- Carries the controls of an indoor tug and forms the visible top behind its hood.
- Datum: over the drive axle on the tug's middle; x sideways, y rearward.
- It lies on a steel frame with M5 threads at (±157, −270) and (±157, −60).
- Surrounding shells leave an opening of 440 mm, from y −317 to 10. The hood covers it back to y −102; nothing may stand proud in the visible strip behind.
- On top: a 35 mm rail, M4 at x −130, 0 and 130, y −185; a circuit board, M3, 100 × 52 mm about (95, −278); four hood brackets, two M4 each, at x ±198.6, y −297, −283, −142 and −128.
- The control panel's foot: M4 at x −112, 0 and 112, y −122. A palm on its stop button pulls each screw with 667 N.
- Two oval cable grommets, 76 × 28 mm, lengthwise at (±190, −212).
- 60 a year.

Eighteen small screws end in this plate, and most can't be reached from below once it is fitted. It therefore has to hold threads itself. At 6 mm an M4 has more than eight turns, enough for 667 N in 5052 without inserts or loose nuts.

The same thickness takes the heads of the four M5 frame screws, countersunk flush, so the visible strip stays smooth.

The plate is flat, 438 × 325 mm, which leaves 1 mm to the shells all round. Laser cutting gives the outline and both grommet slots in one pass. Drilling, tapping and countersinking follow. At 60 a year no tool is needed.

Aluminium keeps the weight near 2.2 kg; steel would be about three times that, high up in the tug. The rear strip stays visible, so the cut edges are deburred on both faces and the plate is powder coated white. The eighteen threads are plugged for coating, as the powder would block them.

The part in CadQuery (millimetres):

```python
"""Deck."""

import math
import cadquery as cq

WALL = 3
BODY_HALF = 245
DECK_Z = 320
SHOULDER_R = 25
NOSE_SEAM, TAIL_SEAM, SEAM_GAP = -317, 10, 1
SIDE_IN = BODY_HALF - SHOULDER_R
SIDE_MID, SIDE_LENGTH = (NOSE_SEAM + TAIL_SEAM) / 2, TAIL_SEAM - NOSE_SEAM - 2 * SEAM_GAP
HOOD_HALF = 226
HOOD_DRAFT = 1.5
HOOD_SCREW_YS, HOOD_SCREW_Z = (-290, -135), 345
SQUEEZE = 0.3
SHELL_LIPS = (3, 1.5)
DECK_T, DECK_HALF = 6, SIDE_IN - SEAM_GAP
DECK_SCREWS = [(x, y) for x in (-157, 157) for y in (-270, -60)]
DECK_SLOTS, DECK_SLOT = ((-190, -212, 90), (190, -212, 90)), (76, 28)  # x, y, turn; length, width
DIN_Y = -185
DIN_SCREW_XS = (-130, 0, 130)
BOARD_AT = (95, -278)
BOARD_HOLES = (100, 52)
REAR_PANEL_SCREWS = [(x, -122) for x in (-112, 0, 112)]
HOOD_BRACKET_FOOT = 30
HOOD_BRACKET_X = HOOD_HALF - WALL - SHELL_LIPS[0] + SQUEEZE - (HOOD_SCREW_Z - DECK_Z) * math.tan(math.radians(HOOD_DRAFT))
CLEAR = {3: 3.4, 4: 4.5, 5: 5.5, 6: 6.6, 8: 9, 10: 11}


def grid(dx, dy, x=0, y=0):
    """The four corners of a hole pattern."""
    return [(x + i * dx / 2, y + j * dy / 2) for i in (-1, 1) for j in (-1, 1)]


HOOD_BRACKET_HOLES = [(HOOD_BRACKET_X - HOOD_BRACKET_FOOT + 9, y) for y in (-7, 7)]
HOOD_BRACKET_SCREWS = [(side * x, y + dy) for side in (1, -1) for y in HOOD_SCREW_YS for x, dy in HOOD_BRACKET_HOLES]

deck = (
    cq.Workplane("XY")
    .center(0, SIDE_MID)
    .rect(2 * DECK_HALF, SIDE_LENGTH)
    .extrude(DECK_T)
    .edges("|Z")
    .fillet(2)
    .faces(">Z")
    .workplane(origin=(0, 0, DECK_T))
)
for x, y, turn in DECK_SLOTS:
    deck = deck.moveTo(x, y).slot2D(*DECK_SLOT, turn).cutThruAll()

result = (
    deck.pushPoints(DECK_SCREWS)
    .cskHole(CLEAR[5], 2.24 * 5, 90)  # ISO 10642
    .pushPoints([(x, DIN_Y) for x in DIN_SCREW_XS] + REAR_PANEL_SCREWS + HOOD_BRACKET_SCREWS)
    .hole(4)
    .pushPoints(grid(*BOARD_HOLES, *BOARD_AT))
    .hole(3)
)
```
